In the landing deck, a turning disc 720 mm across sits in an opening. Two deck beams pass in front of it and behind it. I need the member that closes the opening on each side.

From the disc's centre:
- The beams' facing sides are 375 mm to front and rear. They are 40 × 40 profile with 8 mm slots, which accept M8 screw heads, and they have a key hole 395 mm to each side.
- The deck sheet lies on top, in one plane with the beams' tops.
- On the side toward the disc, a ledge that catches the disc's rim is held by two M6 screws at mid-height, 120 mm either side of the middle.

The worst load is the aircraft's full 250 N on that ledge. Rain runs over everything. Make 24 a year.

The same 40 × 40 slotted profile as the beams solves most of this. Its top comes level with theirs under the deck sheet, and its side slot takes M6 hammer nuts for the ledge without any drilling.

It is sawn to 750 mm, the gap between the beams. Both ends are tapped M8, 22 mm deep, in the profile's own 6.8 mm core hole. Screws in these ends slide with their heads along the beams' slots, and a key through the beams' holes tightens them. That fixes the centre line at 395 mm, so the inner face stands 15 mm clear of the disc's rim.

The material is 6063-T6, anodised against the rain. Sawing and tapping are the only machining.

CAD program (CadQuery, mm):

```python
"""Disc trimmer. The origin is its own middle, 395 mm to the side of the disc's centre; z runs from front to rear."""

import cadquery as cq

PROFILE = 40
SLOT_LIP = 3
JOIST_AT = 395


def profile(length, tapped):
    """Slotted profile along z; tapped M8 in both ends where it is screwed to others."""
    half = PROFILE / 2
    slot = [(4.1, half + 1), (4.1, half - SLOT_LIP), (10.5, half - SLOT_LIP), (10.5, 11.7), (6.6, 7.8)]
    groove = (
        cq.Workplane("XY")
        .polyline([(-x, y) for x, y in slot] + slot[::-1])
        .close()
        .extrude(length / 2, both=True)
    )

    body = cq.Workplane("XY").box(PROFILE, PROFILE, length).edges("|Z").fillet(2)
    for angle in (0, 90, 180, 270):
        body = body.cut(groove.rotate((0, 0, 0), (0, 0, 1), angle))
    body = body.faces(">Z").workplane().rarray(30.5, 30.5, 2, 2).rect(6, 6).cutThruAll()
    body = body.faces(">Z").workplane().hole(2 * 3.4)

    for end in ("<Z", ">Z") if tapped else ():
        body = body.faces(end).workplane().hole(8, 22)
    return body


result = profile(2 * JOIST_AT - PROFILE, True)
```
